The yoke holds a drone's camera from both sides and rolls it. It is hollow and split at z = 0; this is the lower half. Origin: camera centre, x forward, y left, mm.

- **Roll rotor:** neck 17 across from x = −78.5 to −76.5, then a 20 collar to −74; 2 mm key pin at y = −13.
- **Tilt motor, left:** flange 38 × 2 at y = 56.5 to 58.5, body inward, 2 mm key pin at x = 16.5.
- **Idle bearing, right:** 12 × 3.5 at y = −49.5 to −46.
- **Camera:** 86 wide, corners sweeping 60 about the tilt axis. A 5 mm pin on its right side, 16.2 below the axis, must stop at 33° of upward tilt.
- **Upper half:** M2 screws at (−70, ±21) and (−30, ±54).
- **Cables:** 12.6 bushes at (−70.5, 36) and (−40, 59.8).

Camera load 10 N. Rain. 20,000 a year.

A hollow U is stiff for its mass and hides the cables, but it can't be cast in one piece. Split at the plane of both axes, each half is an open tray that a plain die can form. A380 also leads away the motor's heat.

- Walls are 1.4 mm. The half is 12 mm deep along the arms and swells to a drum 42 mm across round the tilt motor and round the idle bearing.
- The drums' mouths lie at y = ±44, 1 mm from the camera. The back stays outside the 60 mm sweep.
- Grooved webs hold half of the motor's flange and half of the bearing, which are bonded in. A half-round seat in the back wall takes the roll rotor's neck.
- Four posts are tapped M2. Two of them end in 0.8 mm spigots that locate the upper half.
- A rib inside the right drum meets the camera's pin at 33°.

Draft is 1.5° along the arms.

The model, in CadQuery:

```python
"""Roll yoke."""

import math
import cadquery as cq

DRAFT, CAST_DRAFT = 1.0, 1.5
CAST_WALL = 1.3
SIDES = (1, -1)
PITCHES = {2: 0.4, 2.5: 0.45, 3: 0.5, 4: 0.7}
BOND = 0.1
G_BASE_D = 38
G_BASE_T = 2
G_RIM = 3.5
G_FACE = 15
G_NECK_D = 17
G_COLLAR_D = 20
G_COLLAR = 17
G_END = 19.5
G_BEARING, G_BEARING_Z = (8, 12, 3.5), (1.5, 9)
G_LAND_D = 11.3
G_KEY_R = 13
G_BASE_KEY_R = 16.5
DRUM_D = 42
ROLL_BASE_X = -93.5
TAP_DEPTH, PILOT_D, PILOT_H = 6.5, 4.2, 0.8
TILT_RANGE = (-123, 33)
TILT_PIN_R, TILT_PIN_D, PEDESTAL_TOP = 16.2, 5, 11.9
YOKE_BACK, YOKE_HALF, YOKE_IN, YOKE_OUT, YOKE_WALL, TILT_BASE_Y = -78, 12, 44, 67, 1.4, 58.5
YOKE_SCREWS = [(x, y * s) for x, y in ((-70, 21), (-30, 54)) for s in SIDES]

# Section planes in the parting: x across the motor's axis, y along it
ROLL_PLANE = cq.Plane((ROLL_BASE_X, 0, 0), xDir=(0, -1, 0), normal=(0, 0, 1))
TILT_PLANE = cq.Plane((0, TILT_BASE_Y, 0), xDir=(-1, 0, 0), normal=(0, 0, 1))
IDLE_PLANE = cq.Plane((0, -TILT_BASE_Y, 0), xDir=(-1, 0, 0), normal=(0, 0, -1))


def lean(length, draft=DRAFT):
    return abs(length) * math.tan(math.radians(draft))


def polar(radius, angle):
    return radius * math.cos(math.radians(angle)), radius * math.sin(math.radians(angle))


def both_sides(half):
    return [*[(x, -y, r) for x, y, r in half], *reversed(half)]


def outline(corners, inset, z):
    """Wire at height z of a polygon of (x, y, corner radius), moved inward by inset."""
    points, bends = [cq.Vector(x, y, z) for x, y, _ in corners], []
    for k, p in enumerate(points):
        a = (p - points[k - 1]).normalized()
        b = (points[(k + 1) % len(points)] - p).normalized()
        turn = math.atan2(a.cross(b).z, a.dot(b))
        p = p + cq.Vector(-a.y - b.y, a.x + b.x, 0) * (inset / (1 + a.dot(b)))
        r = corners[k][2] - inset * math.copysign(1, turn)
        reach = r * math.tan(abs(turn) / 2)
        middle = p + (b - a).normalized() * (r / math.cos(turn / 2) - r)
        bends.append((p - a * reach, middle, p + b * reach))
    edges = []
    for before, (start, middle, end) in zip(bends[-1:] + bends, bends):
        edges += [cq.Edge.makeLine(before[2], start), cq.Edge.makeThreePointArc(start, middle, end)]
    return cq.Wire.assembleEdges(edges)


def turned(profile, plane):
    """Revolves a profile of (diameter, height) about the motor's axis."""
    return (
        cq.Workplane(plane)
        .polyline([(d / 2, z) for d, z in profile])
        .close()
        .revolve(360, (0, 0), (0, 1))
    )


def slab(plane, half, z0, z1, draft):
    """A plate across a motor's axis that thins by its draft to both sides of the parting."""
    width, height, slim = 2 * half, z1 - z0, lean(26, draft)
    return (
        cq.Workplane(plane)
        .center(0, (z0 + z1) / 2)
        .workplane(offset=-26)
        .rect(width - 2 * slim, height - 2 * slim)
        .workplane(offset=26)
        .rect(width, height)
        .workplane(offset=26)
        .rect(width - 2 * slim, height - 2 * slim)
        .loft(ruled=True)
    )


def drum(plane, d, back, mouth, wall):
    """A motor's housing, or the room in it."""
    back, mouth = back + wall, mouth + wall
    return turned(
        [(0, back - 0.5), (d - 5 - wall, back - 0.5), (d - 2 * wall, back + 2 - wall / 2), (d - 2 * wall, mouth + 1), (0, mouth + 1)],
        plane,
    ).intersect(slab(plane, d, back, mouth, DRAFT))


def base_seat(plane, d, skin):
    """Grooved web in which a motor base's flange is bonded, with a notch for its key pin."""
    groove = turned(
        [(0, -1), (G_BASE_D + BOND, -1), (G_BASE_D + BOND, G_BASE_T + 1), (0, G_BASE_T + 1)], plane
    ).intersect(slab(plane, d, -lean(G_BASE_D / 2, 0.6), G_BASE_T + lean(G_BASE_D / 2, 0.6), 0.6))
    opening = turned(
        [(0, -2.5), (30, -2.5), (30, 1), (G_BASE_D - 2, 1), (G_BASE_D - 2, G_RIM - 0.3), (G_BASE_D + 0.4, G_RIM - 0.25), (G_BASE_D + 0.4, 4), (0, 4)],
        plane,
    )
    notch = cq.Workplane("XZ", origin=(G_BASE_KEY_R, TILT_BASE_Y, 0)).circle(2.05 / 2).extrude(-2.5)
    return (
        slab(plane, d / 2 - 0.3, -1.6, G_BASE_T + 1.2, -0.6)
        .intersect(skin)
        .cut(groove)
        .cut(opening)
        .cut(notch)
    )


def idler_seat(skin):
    """Pedestal in which the bearing opposite the tilt motor is bonded; the camera's stop pin passes it."""
    near = G_BEARING_Z[1]
    bore = turned(
        [(0, near - 2), (G_LAND_D, near - 2), (G_LAND_D, near), (G_BEARING[1] + BOND, near), (G_BEARING[1] + BOND, G_FACE), (0, G_FACE)],
        IDLE_PLANE,
    )
    return slab(IDLE_PLANE, 7.6, near - 1.1, PEDESTAL_TOP, -0.6).intersect(skin).cut(bore)


def parted_bar(corners, half, wall):
    """A bar with broken edges and draft to both sides of its parting."""
    slim, edge, half = lean(half, CAST_DRAFT), 1.6 - wall / 2, half - wall
    rows = [(-half, wall + slim + edge), (edge - half, wall + slim), (0, wall),
            (half - edge, wall + slim), (half, wall + slim + edge)]
    return cq.Workplane(obj=cq.Solid.makeLoft([outline(corners, inset, z) for z, inset in rows], True))


YOKE_PLAN = both_sides([(YOKE_BACK, 44, 18), (-56, YOKE_OUT + 0.3, 18), (0, YOKE_OUT + 0.3, 3.5), (0, YOKE_IN + 3, 3.5), (-57, YOKE_IN + 3, 4), (-63, 41, 4)])


def yoke_skin(wall=0.0):
    skin = parted_bar(YOKE_PLAN, YOKE_HALF, wall)
    for plane in (TILT_PLANE, IDLE_PLANE):
        skin = skin.union(drum(plane, DRUM_D, TILT_BASE_Y - YOKE_OUT, TILT_BASE_Y - YOKE_IN, wall))
    return skin


def tilt_rib():
    """Rib in the idler's drum; the camera's pin meets it at the end of the tilt"""
    (x, z), r = polar(TILT_PIN_R, TILT_RANGE[1] - 90), TILT_PIN_D / 2
    x0, x1, top = x + r + lean(r), x + r + 3, z + r
    height = top + DRUM_D / 2
    grow = 2 * lean(height)
    return (
        cq.Workplane(origin=((x0 + x1) / 2, -YOKE_IN - 2, top))
        .rect(x1 - x0, 2.8)
        .workplane(offset=-height)
        .rect(x1 - x0 + grow, 2.8 + grow)
        .loft(ruled=True)
        .intersect(turned([(0, 0), (DRUM_D - 1, 0), (DRUM_D - 1, G_FACE), (0, G_FACE)], IDLE_PLANE))
    )


def tap_hole(d, depth):
    """A thread to depth, and its core hole with the drill's point beyond."""
    core, end = (d - PITCHES[d]) / 2, depth + 1.6 * PITCHES[d]
    return (
        cq.Workplane("XZ")
        .polyline([(0, 0), (d / 2, 0), (d / 2, -depth), (core, -depth), (core, -end), (0, -end - 0.6 * core)])
        .close()
        .revolve(360, (0, 0), (0, 1))
    )


# Hollow yoke with the seats of the tilt motor and its idler
web_skin = yoke_skin(CAST_WALL / 2)
yoke = (
    yoke_skin()
    .cut(yoke_skin(YOKE_WALL))
    .union(base_seat(TILT_PLANE, DRUM_D, web_skin))
    .union(idler_seat(web_skin))
)

# Hole in the wall in which the roll rotor's neck is bonded, and one for its key pin
yoke = (
    yoke
    .union(turned([(0, G_FACE + 0.05), (G_COLLAR_D, G_FACE + 0.05), (G_COLLAR_D + 1, G_COLLAR - 0.6), (0, G_COLLAR - 0.6)], ROLL_PLANE))
    .cut(turned([(0, G_FACE), (G_NECK_D + BOND, G_FACE), (G_NECK_D + BOND, G_COLLAR - 0.05), (G_COLLAR_D + 0.4, G_COLLAR - 0.05),
                 (G_COLLAR_D + 0.4, G_END), (0, G_END)], ROLL_PLANE))
    .cut(cq.Workplane("YZ", origin=(ROLL_BASE_X + G_FACE, -G_KEY_R, 0)).circle(2.05 / 2).extrude(3))
)

# Lower half
yoke = yoke.cut(cq.Workplane().box(300, 300, 50, centered=(True, True, False)))

# Posts from the half shell's wall to its parting
posts = (
    cq.Workplane(origin=(0, 0, 0.6 - YOKE_HALF))
    .pushPoints(YOKE_SCREWS)
    .circle(6.2 / 2)
    .extrude(YOKE_HALF - 0.6, taper=CAST_DRAFT)
)

# Two screw posts of the tapped half end in a spigot that locates the other half
spigots = (
    cq.Workplane()
    .pushPoints([YOKE_SCREWS[0], YOKE_SCREWS[-1]])
    .circle(PILOT_D / 2)
    .extrude(PILOT_H, taper=5)
)

tap = tap_hole(2, TAP_DEPTH + PILOT_H).val()
taps = (
    cq.Workplane(origin=(0, 0, PILOT_H))
    .pushPoints(YOKE_SCREWS)
    .eachpoint(lambda loc: tap.moved(loc), True)
)

result = yoke.union(posts).union(spigots).union(tilt_rib()).cut(taps)
```
